Four of these, 1,600 a year, are welded round the mouth of a square vacuum chamber, 318 mm outside, to stiffen its 3 mm stainless walls and to hold it in its cabinet. Each side takes 8.1 N/mm of atmospheric load at up to 200 °C, with a factor of 1.5 on yield. Ceramic spacers, 8 mm in diameter and 10 mm long, stand on the front face and must stay put while the cabinet is lowered over the upturned chamber; their M4 screws lie 178 mm from the chamber's axis, at -123, 0 and 123 mm along each side, and pull with 200 N each. Insulation leaves room out to 184 mm from the axis on the roof and both sides, and to 187 mm under the floor.

Flat 304 bar, 25 x 8 mm, welds to the chamber without a change of alloy and needs only sawing, counterboring and tapping. It stands on edge, so the full 25 mm resists the inward load.

Taken as a closed square frame, the corner moment is 8.1 x 343² / 12 = 79 N·m. Over 8 x 25² / 6 = 833 mm³ that is 95 MPa, plus 6 MPa of thrust. Against about 144 MPa yield at 200 °C the bare bar has a factor of 1.4; the welded wall lifts it above 1.5.

Each bar is 343 mm long, one side plus one bar's width, and overlaps the end of the next. Four identical pieces then close the hoop without mitres.

The three M4 holes lie 19 mm from the inner edge. Each has a counterbore 8.3 mm wide and 2 mm deep, in which a spacer stands by itself during assembly; 6 mm of thread remains below.

The model, in build123d:

```python
"""Collar bar. The origin is the middle of one side of the chamber's outside, 159 mm from its axis;
y points outward, and z = 0 is the bar's front face."""

from build123d import *

M4 = (4, 0.7)
BREAK_SEAT, BREAK_SUNK = 8.3, 2  # the spacers stand in counterbores of the collar
SURROUND_SCREWS = [(x, 178) for x in (-123, 0, 123)]  # on each of the four sides
CHAMBER = 318
HALF = CHAMBER / 2
RIB_H = 25
RIB_T = 8


def pad(w, h, z0, z1, mode=Mode.ADD):
    with Locations((0, 0, (z0 + z1) / 2)):
        Box(w, h, z1 - z0, mode=mode)


def make_rib():
    """Four make a hoop, each overlapping the next one's end."""
    with BuildPart() as p:
        with Locations((RIB_H / 2, RIB_H / 2)):
            pad(CHAMBER + RIB_H, RIB_H, -RIB_T, 0)
    return p.part


with BuildPart() as p:
    add(make_rib())
    with Locations((0, -HALF)), Locations(SURROUND_SCREWS):
        CounterBoreHole(M4[0] / 2, BREAK_SEAT / 2, BREAK_SUNK)

result = p.part
```
